On a tracked robot's suspension, this piece carries the upper end of a coil-over damper from the end face of a 30 mm square steel beam that stands out from the hull. With the beam's centre as datum, the damper's 8 mm pin lies 41 mm to the rear at the same height, and its lower pin is 133 mm below and 10 mm nearer the beam. The damper's clevis has a slot 12.4 wide and reaches 15 mm from the pin, its spring, 46 mm across, begins 20 mm below the pin, and a hard bump shuts it with 3.9 kN upward; it works in mud and water, and 800 are needed a year.

All the force lies in one plane, so a flat plate does the job: 12 mm S355, laser-cut, with the eye reamed to 8.2 in a jig. The thickness fills the clevis's slot with 0.4 mm to spare, and the eye's 12 mm radius stays inside its 15 mm throat.

Over the beam's end the plate is 44 high. That leaves a 7 mm ledge above the beam and on the side away from the damper for the weld fillet. Toward the damper, the lower edge slopes up from 22 to 12 mm below centre, because a straight edge would come into the spring's corner.

At the inner end of that narrow part the plate is still 33 high. The bump bends it there with 3,900 × 22 / (12 × 33² / 6) = 39 MPa, which leaves room for harder blows.

The model, in CadQuery:

```python
"""Single seat."""

import cadquery as cq

ARM_T = 12
BEAM = 30
EYE_R = 12
EYE_HOLE = 8.2
SEAT_REACH = 41
SEAT_NOSE = -82
SEAT_NOTCHES = {SEAT_NOSE: (18, 30), SEAT_REACH: (22, 32)}  # from each eye to the slope under its seat plate, which clears the spring

half = 22
shoulder = max(SEAT_REACH - 30, BEAM / 2 + 2)
start, end = SEAT_NOTCHES[SEAT_REACH]

seat = (
    cq.Workplane("XY")
    .moveTo(-half, -half)
    .lineTo(SEAT_REACH - end, -half)
    .lineTo(SEAT_REACH - start, -EYE_R)
    .lineTo(SEAT_REACH, -EYE_R)
    .threePointArc((SEAT_REACH + EYE_R, 0), (SEAT_REACH, EYE_R))
    .lineTo(shoulder, half)
    .lineTo(-half, half)
    .close()
    .moveTo(SEAT_REACH, 0)
    .circle(EYE_HOLE / 2)
    .extrude(ARM_T / 2, both=True)
    .edges("|Z and <X")
    .fillet(2)
)

result = seat
```
